Two circuit boards ride on the right upper arm of a powered suit, and two on the right thigh; this part carries each pair. Datum: the next joint's axis and the limb link's outer face, with x along the limb. The link has M5 threads at x = −160 and −100, y = 0. The boards measure 100 × 80 mm, with holes on a 90 × 72 mm grid centred on x = −134. A cable socket, 40 × 18 mm with screws 50 mm apart, faces −y at x = −110, 25 mm up. A five-sided cover, 92.6 mm wide inside, brings 3 mm foam to 70.8 mm above the link and to x = −79. Its rear foam leans inward 1 in 5 from x = −201. Its M3 screws enter 12 mm up, at x = −182 and −86 on the +y side and −182 and −148 on the other. Splashes must stay out. Twenty a year.

A channel does all of this with two folds: a floor on the link and two walls for socket and cover screws. The ends stay open for wiring, since the cover closes them.

It is 2 mm 5052-H32, which folds at a 2 mm inside radius without cracking. The channel is 92.6 mm wide outside to fill the cover. Inside, 88.6 mm leaves 4.3 mm beside each edge of the boards.

The walls are 71.8 mm high, so their edges press 1 mm into the foam. Their rear edges lean like the cover's end and meet the foam there too. Corners rounded to 4 mm keep them from cutting it.

Two millimetres hold only four turns of an M3 thread. So ten 4.2 mm holes take clinched nuts and standoffs: four for the boards, four for the cover and two for the socket. They are drilled after folding, so bend tolerance does not shift them. Two 5.5 mm holes in the floor take the M5 screws.

The part in build123d (millimetres):

```python
"""Right box tray."""

import math
from collections import namedtuple
from build123d import *

PITCH = {3: 0.5, 4: 0.7, 5: 0.8, 6: 1, 8: 1.25}
TAP_DRILL = {3: 2.5, 4: 3.3, 5: 4.2, 6: 5, 8: 6.8}
CLEARANCE = {3: 3.4, 4: 4.5, 5: 5.5, 6: 6.6, 8: 8.5}
SUNK_HEAD = 2.24  # ISO 10642, times the thread
DRILL_POINT = 118
LEAD_IN = 0.5
UP = (0, 0, 1)
Drilling = namedtuple("Drilling", "kind d places way depth through", defaults=[True])
Bend = namedtuple("Bend", "start end angle radius rolled", defaults=[False])  # the flange lies left of start -> end
Blank = namedtuple("Blank", "flat t bends base plane", defaults=[(), (0, 0), Plane.XY])


def grid(xs, ys):
    return [(x, y) for x in xs for y in ys]


BOX_SLOPE = 15
BOX_W = 95
BOX_H = 75
BOX_T = 1.2
TRAY_X, TRAY_END, TRAY_T, TRAY_SCREWS = -201, -78, 2, grid([-160, -100], [0])
FOAM_T, FOAM_BITE = 3, 1  # closed-cell seals in the covers, and how far a tray's edge presses in
BOX_SCREW_X, BOX_SCREW_Z, PORT_X, PORT_Z = {1: (-182, -86), -1: (-182, -148)}, 12, -110, 25  # the cover's screws: 1 is the +y wall, -1 the wall with the port
PORT_W = 40
PORT_H = 18
PORT_SCREW = 25
CLINCH_HOLE = 4.2  # for self-clinching nuts and standoffs M3
BOARD_X = -134
BOARD_HOLES = grid([-45, 45], [-36, 36])


def corners(path, closed=False):
    """For each point of a path of (x, y[, radius]): where its rounding begins and ends, and the turn there (left is positive)."""
    spots, found = [Vector(p[0], p[1]) for p in path], []
    for k, here in enumerate(spots):
        if not closed and k in (0, len(spots) - 1):
            found.append((here, here, 0))
            continue
        come, go = (here - spots[k - 1]).normalized(), (spots[(k + 1) % len(spots)] - here).normalized()
        turn = math.atan2(come.cross(go).Z, come.dot(go))
        back = (path[k][2] if len(path[k]) > 2 else 0) * math.tan(abs(turn) / 2)
        found.append((here - come * back, here + go * back, math.degrees(turn)))
    return found


def outline(path):
    """The face inside a closed path of (x, y[, corner radius])."""
    found, edges = corners(path, closed=True), []
    for point, (a, b, _), (following, _, _) in zip(path, found, found[1:] + found[:1]):
        if (b - a).length > 1e-6:
            edges.append(Edge.make_tangent_arc(a, Vector(point[0], point[1]) - a, b))
        if (following - b).length > 1e-6:
            edges.append(Edge.make_line(b, following))
    face = Face(Wire(edges))
    return face if face.normal_at().Z > 0 else -face


def chamfered(section):
    """The points of a section of (radius, z[, chamfer]), with its chamfers cut."""
    points = []
    for k, (r, z, *size) in enumerate(section):
        for other in (section[k - 1], section[(k + 1) % len(section)]) if size else ():
            step = (Vector(other[0], other[1]) - Vector(r, z)).normalized() * size[0]
            points.append((r + step.X, z + step.Y))
        points += [] if size else [(r, z)]
    return points


def half_section(section):
    """A turned piece's half section, ready to revolve about z."""
    return Plane.XZ * outline(chamfered(section))


def drilled_depth(holes):
    """How far the drill's full diameter goes: past the thread or the reamer in a blind hole."""
    return holes.depth + (0 if holes.through else {"tap": 3 * PITCH.get(holes.d, 0), "ream": 1}.get(holes.kind, 0))


def drill_size(holes):
    return {"tap": TAP_DRILL.get(holes.d), "sunk": CLEARANCE.get(holes.d), "ream": round(holes.d - 0.2, 1)}.get(holes.kind, holes.d)


def drill(*patterns):
    """Takes hole patterns out of the piece that is being built."""
    for holes in patterns:
        r, core, deep = holes.d / 2, drill_size(holes) / 2, drilled_depth(holes)
        if holes.kind == "lead":
            wall = [(r + LEAD_IN, 0), (0, r + LEAD_IN)]
        elif holes.kind == "sunk":
            wall = [(r * SUNK_HEAD, 0), (core, r * SUNK_HEAD - core), (core, deep), (0, deep)]
        elif holes.through or holes.kind == "flat":
            wall = [(r, 0), (r, deep), (0, deep)]
        else:
            wall = [(r, 0), (r, holes.depth), *([(core, holes.depth), (core, deep)] if core < r else []), (0, deep + core / math.tan(math.radians(DRILL_POINT / 2)))]
        cutter = Solid.revolve(half_section([(0, 0), *wall]), 360, Axis.Z)
        add([Plane(place, z_dir=holes.way) * cutter for place in holes.places], mode=Mode.SUBTRACT)


def k_factor(bend, t):
    return 0.38 if bend.radius <= t else 0.43 if bend.radius <= 3 * t else 0.5


def allowance(angle, radius, t):
    return math.radians(abs(angle)) * (radius + k_factor(Bend(0, 0, angle, radius), t) * t)


def folds(blank):
    """Each bend's zone in the flat, and where the panels before and after it come to lie. Bends are listed from the base outward."""
    zones = []
    for bend in blank.bends:
        a, b = Vector(bend.start), Vector(bend.end)
        across = Vector(UP).cross(b - a).normalized() * allowance(bend.angle, bend.radius, blank.t)
        zones.append((a - across / 2, b - across / 2, across))
    strips = [Face(Wire.make_polygon([a, b, b + across, a + across])) for a, b, across in zones]
    panels = blank.flat.cut(*strips).faces() if strips else [blank.flat]
    nearest = lambda point: min(range(len(panels)), key=lambda k: panels[k].distance_to(point))
    places, hinges = {nearest(Vector(blank.base)): blank.plane.location}, []
    for bend, (a, b, across) in zip(blank.bends, zones):
        hinge = Axis(a + Vector(0, 0, blank.t + bend.radius if bend.angle > 0 else -bend.radius), b - a)
        before = places[nearest((a + b) / 2)]
        places[nearest((a + b) / 2 + across)] = before * Pos(hinge.position) * Location((0, 0, 0), hinge.direction, bend.angle) * Pos(-hinge.position - across)
        hinges.append((a, b, hinge if bend.angle > 0 else Axis(hinge.position, a - b), abs(bend.angle), before))
    return [(panels[k], place) for k, place in places.items()], hinges


def folded(blank):
    """The solid that a flat blank gives when it is bent."""
    (panels, hinges), rise = folds(blank), Vector(0, 0, blank.t)
    parts = [place * Solid.extrude(panel, rise) for panel, place in panels]
    parts += [place * Solid.revolve(Face(Wire.make_polygon([a, b, b + rise, a + rise])), angle, hinge) for a, b, hinge, angle, place in hinges]
    return parts[0].fuse(*parts[1:], tol=1e-4).clean() if hinges else parts[0]


def on_sheet(blank, point, top=True):
    """Where a point of the flat lies on the bent piece: on the upper or lower face, with z pointing out of it."""
    place = min(folds(blank)[0], key=lambda found: found[0].distance_to(Vector(point)))[1]
    return place * (Pos(*point, blank.t) if top else Pos(*point, 0) * Rot(180, 0, 0))


def sheet_holes(blank, kind, d, points, top=True):
    """A pattern that is drilled after bending, through one panel."""
    spots = [on_sheet(blank, point, top) for point in points]
    return Drilling(kind, d, [tuple(spot.position) for spot in spots], tuple(-spots[0].z_axis.direction), blank.t)


def pierced(face, *patterns):
    """A flat with round holes; each pattern is (diameter, points)."""
    with BuildSketch() as flat:
        add(face)
        for d, points in patterns:
            with Locations(points):
                Circle(d / 2, mode=Mode.SUBTRACT)
    return flat.face()


def plain(blank, *holes):
    """A piece that is cut from sheet, bent and drilled."""
    with BuildPart() as piece:
        add(folded(blank))
        drill(*holes)
    return piece.part


def tray_wall(z, t, r):
    """How far past the floor's flat a height on a folded wall lies, in the blank."""
    return allowance(90, r, t) + z - t - r


TRAY_HALF = BOX_W / 2 - BOX_T - 2 * TRAY_T  # where the floor's flat ends
TRAY_H = BOX_H - BOX_T - FOAM_T + FOAM_BITE
TRAY_CORNER = FOAM_T + FOAM_BITE
BOARD_SCREWS = [(BOARD_X + x, y) for x, y in BOARD_HOLES]


def box_tray_blank():
    wall, middle = lambda z: TRAY_HALF + tray_wall(z, TRAY_T, TRAY_T), TRAY_HALF + allowance(90, TRAY_T, TRAY_T) / 2
    half = [(TRAY_END, wall(TRAY_H), TRAY_CORNER), (TRAY_X + (TRAY_H - 2 * TRAY_T) * BOX_SLOPE / BOX_H, wall(TRAY_H), TRAY_CORNER), (TRAY_X, wall(2 * TRAY_T + 0.5))]  # its edge presses into the cover's seal all round
    with BuildSketch() as flat:
        add(pierced(outline(half + [(x, -y, *r) for x, y, *r in half[::-1]]), (CLEARANCE[5], TRAY_SCREWS)))
        with Locations((PORT_X, -wall(PORT_Z))):
            RectangleRounded(PORT_W + 0.4, PORT_H + 0.4, 1, mode=Mode.SUBTRACT)
    return Blank(flat.face(), TRAY_T, [Bend((TRAY_X, middle), (TRAY_END, middle), 90, TRAY_T), Bend((TRAY_END, -middle), (TRAY_X, -middle), 90, TRAY_T)], (BOARD_X, 0))


def box_tray_holes():
    blank, wall = box_tray_blank(), lambda z: TRAY_HALF + tray_wall(z, TRAY_T, TRAY_T)
    outside = [grid(BOX_SCREW_X[1], [wall(BOX_SCREW_Z)]), grid(BOX_SCREW_X[-1], [-wall(BOX_SCREW_Z)]) + grid([PORT_X - PORT_SCREW, PORT_X + PORT_SCREW], [-wall(PORT_Z)])]
    return [sheet_holes(blank, "plain", CLINCH_HOLE, BOARD_SCREWS), *(sheet_holes(blank, "plain", CLINCH_HOLE, points, top=False) for points in outside)]


result = plain(box_tray_blank(), *box_tray_holes())
```
